A stabilised camera head of 40 g tilts between the arms of this part, which itself rolls on a motor behind it. Datum: where the crosswise pitch axis meets the fore-and-aft roll axis.

- Head: 29 mm wide. Its rear edges swing at 14.7 mm radius.
- Roll motor: face 18.3 mm behind, 16 mm across, two M1.6 screws at ±5.2 mm, 4 mm cable way in the centre.
- Right side: pitch motor, 11.2 mm body; its 11.8 mm flange seats 16.4 mm out.
- Left side: bearing, 7 mm, with an 8.1 mm flange seated 17.2 mm out.
- A 12 mm round cap covers each side.
- Pitch stop: an M1.6 screw through the right side, 7.9 mm from the pitch axis, 35° up from the rear.
- Roll stop: a fixed tab, 3 mm wide, top 10.9 mm below the roll axis, must catch this part at 40° each way.
- Two leads, 1.3 and 0.7 mm, run from the roll motor to the pitch motor, the first with its plug and the second with its crimped contacts already fitted.
- 4 N at a hard landing. 10,000 a year.

Motor and bearing must share one axis, while the load is only 4 N. Alignment and room decide the shape. I die-cast a U in A380 and ream both seats in line, so the casting's own error doesn't matter there. It is then painted.

The arms stand 15.2 mm from the middle, 0.7 mm clear of the head, and are 4.6 mm thick. The bridge is 3 mm thick, with its front 15.3 mm behind the pitch axis, so the head's edges pass by 0.6 mm.

The bridge's half height follows from the stop: 10.9 × cos 40° - 1.5 × sin 40° = 7.4 mm. Its lower face then meets the tab at 40° on either side.

With so little room behind the head, the leads are sunk. A groove 1.4 mm deep crosses the bridge and continues as an open channel along the right arm, so they are laid in with plug and contacts on. Pockets 12 mm wide take the caps.

The leads side by side need 1.3 + 0.7 = 2.0 mm. The groove slants round the screw, so its width is set square to each run: 2.3 mm at the mouth and, with draft, 2.2 mm at the floor. Edges spaced evenly in height alone would leave only about 1.5 and 1.6 mm across the two slanted runs. One lead would then ride on the other and stand up to 0.5 mm out of the groove, almost touching the head's edges.

The part in build123d (millimetres):

```python
"""Yoke."""

import math
from functools import cache
from build123d import *

CUT, KEEP = Mode.SUBTRACT, Mode.INTERSECT
SIDES = (1, -1)
DRAFT = 0.8
HEAD_AHEAD = 10
GIMBAL_SCREW_R = 5.2
GIMBAL_BORE = 4
YAW_ARM_T = 1.6
YOKE_BACK, YOKE_T, YOKE_IN, YOKE_OUT, YOKE_R = 8.3, 3, 15.2, 19.8, 7.4
PITCH_D = 12
CAP_SEAT = 17.2
PITCH_STATOR_D = 11.2
FLANGE_T = 0.8
PITCH_BEARING_SEAT = 6.99
PITCH_STOP_R, PITCH_STOP_ANGLE = 7.9, 35  # the stop screw, up from the rear


def slope(degrees):
    return math.tan(math.radians(degrees))


def polar(r, degrees, centre=(0, 0)):
    return centre[0] + r * math.cos(math.radians(degrees)), centre[1] + r * math.sin(math.radians(degrees))


def both(half):
    """A closed outline from its +x half."""
    return [*half, *[(-p[0], *p[1:]) for p in reversed(half)]]


def rect(x0, x1, y0, y1, r=0):
    return [(x0, y0, r), (x1, y0, r), (x1, y1, r), (x0, y1, r)]


def corners(points):
    """Each corner (x, y, radius) of an outline, with the directions that lead into it and out of it."""
    spots = [Vector(p[0], p[1]) for p in points]
    for k, p in enumerate(points):
        yield spots[k], p[2] if len(p) > 2 else 0, (spots[k] - spots[k - 1]).normalized(), (spots[(k + 1) % len(spots)] - spots[k]).normalized()


def inset(points, by):
    """An outline that runs against the clock, moved inward."""
    moved = []
    for p, r, a, b in corners(points):
        q = p + Vector(-a.Y - b.Y, a.X + b.X) * (by / (1 + a.dot(b)))
        moved.append((q.X, q.Y, r and max(r - math.copysign(1, a.cross(b).Z) * by, 0.2)))
    return moved


def outline(points, plane=Plane.XY, at=0):
    """A face from corners (x, y) or (x, y, radius)."""
    runs = []
    for p, r, a, b in corners(points):
        turn = math.radians(a.get_angle(b)) / 2
        reach = r * math.tan(turn)
        runs.append((p - a * reach, p + (b - a).normalized() * (r / math.cos(turn) - r), p + b * reach) if r else (p,))
    edges = []
    for run, following in zip(runs, runs[1:] + runs[:1]):
        if len(run) > 1:
            edges.append(Edge.make_three_point_arc(*run))
        edges.append(Edge.make_line(run[-1], following[0]))
    return plane.offset(at) * Face(Wire(edges))


def drafted(points, start, end, draft=DRAFT, plane=Plane.XY):
    """The two end sketches of a wall that narrows from start to end."""
    return [outline(points, plane, start), outline(inset(points, abs(end - start) * slope(draft)), plane, end)]


def prism(points, start, end, draft=DRAFT, plane=Plane.XY):
    return Solid.make_loft([f.outer_wire() for f in drafted(points, start, end, draft, plane)], ruled=True)


def across(points, reach=70):
    """A side view (y, z) drawn out to both sides."""
    return Solid.extrude(outline(points, Plane.YZ, -reach), (2 * reach, 0, 0))


def peg(spot, start, end, d, draft=0, plane=Plane.XY):
    """A round of diameter d at start, which narrows toward end."""
    base = Plane(plane.from_local_coords((*spot, start)), x_dir=plane.x_dir, z_dir=plane.z_dir * math.copysign(1, end - start))
    high = abs(end - start)
    return Solid.make_cone(d / 2, d / 2 - high * slope(draft), high, base) if draft else Solid.make_cylinder(d / 2, high, base)


FORWARD = Plane.XZ  # its normal points ahead
GIMBAL_SCREWS = [(s * GIMBAL_SCREW_R, 0) for s in SIDES]
GIMBAL_SCREW_HOLE = 1.8
MOTOR_HOLES = [((0, 0), GIMBAL_BORE), *[(p, GIMBAL_SCREW_HOLE) for p in GIMBAL_SCREWS]]
YOKE_REAR = HEAD_AHEAD + YOKE_BACK
YOKE_SCREW_SEAT = YOKE_REAR - YAW_ARM_T
YOKE_FRONT, YOKE_SHOULDER = YOKE_REAR - YOKE_T, YOKE_REAR - 6
YOKE_GAP = [(YOKE_IN - 0.15, YOKE_FRONT, 1), (YOKE_IN + 0.15, -9)]
CABLE_GROOVE, GROOVE_DEPTH = [(0, 0), (-2.9, 3.4), (-8, 3.4), (-11.4, 0), (-YOKE_IN - 1, 0)], 1.4  # keeps the leads clear of the head
PITCH_STOP = polar(PITCH_STOP_R, PITCH_STOP_ANGLE)
STOP_THREAD = 1.6


def cable_channel():
    """Along the inside of the right arm, cored from the rear. It is open, so the leads are laid in with their plugs on."""
    def run(*ends):
        return Solid.make_loft([outline(rect(-outer, -YOKE_IN + y * slope(3.5) - 0.1, -half, half), FORWARD, -y).outer_wire() for y, outer, half in ends], ruled=True)

    return run((YOKE_REAR + 1, YOKE_OUT - 1, 1.95), (PITCH_D / 2 - 1.5, YOKE_OUT - 1.2, 1.15)) + run((YOKE_REAR + 1, YOKE_OUT + 1, 2.05), (YOKE_SHOULDER + 1.2, YOKE_OUT + 0.9, 1.7))


@cache
def yoke_form():
    """The yoke without its seats and drilled holes."""
    low, rear = YOKE_R - 0.2, YOKE_REAR + 1
    with BuildPart() as part:
        extrude(outline(both([*YOKE_GAP, (YOKE_OUT - 0.15, -9), (YOKE_OUT + 0.25, YOKE_REAR, 6)]), at=-9), 18, dir=(0, 0, 1))
        add(across([(-YOKE_R, -YOKE_R + 0.1, low), (YOKE_SHOULDER, -YOKE_R - 0.2), (rear, -low), (rear, low), (YOKE_SHOULDER, YOKE_R + 0.2), (-YOKE_R, YOKE_R - 0.1, low)]), mode=KEEP)
        add([peg(p, -YOKE_SCREW_SEAT, -YOKE_FRONT + 1, 3.5, plane=FORWARD) for p in GIMBAL_SCREWS], mode=CUT)
        # The edges are shifted sideways too, which keeps the slanted runs as wide, square across, as the level ones
        bends = [(x, z, 0.55 if x > -GIMBAL_SCREW_R else -0.5) for x, z in CABLE_GROOVE]
        groove_plan = [(x + by, z + 1.2) for x, z, by in bends] + [(x - by, z - 1.2) for x, z, by in reversed(bends)]
        add(prism(groove_plan, -YOKE_FRONT + 1, -YOKE_FRONT - GROOVE_DEPTH, 2, FORWARD) & prism(rect(-YOKE_IN + 0.15, 5, 0, 20), -9, 9, 0), mode=CUT)
        add(cable_channel(), mode=CUT)
    return part.part


def cap_pocket(side):
    """Its floor stops the bearing's flange on the left, and the motor's on the right."""
    return peg((0, 0), side * (CAP_SEAT - FLANGE_T * (side < 0)), side * 40, PITCH_D, plane=Plane.YZ)


@cache
def make_yoke():
    with BuildPart() as part:
        add(yoke_form())
        # Seats of the pitch motor, the bearing and the caps, and the stop screw's thread
        add([cap_pocket(side) for side in SIDES], mode=CUT)
        add([peg((0, 0), -13, -21, PITCH_STATOR_D, plane=Plane.YZ), peg((0, 0), 13, 21, PITCH_BEARING_SEAT, plane=Plane.YZ), peg(PITCH_STOP, -13, -21, STOP_THREAD, plane=Plane.YZ)], mode=CUT)
        add([peg(p, -YOKE_REAR, -YOKE_FRONT + 1, d, plane=FORWARD) for p, d in MOTOR_HOLES], mode=CUT)
    return part.part


result = make_yoke()
```
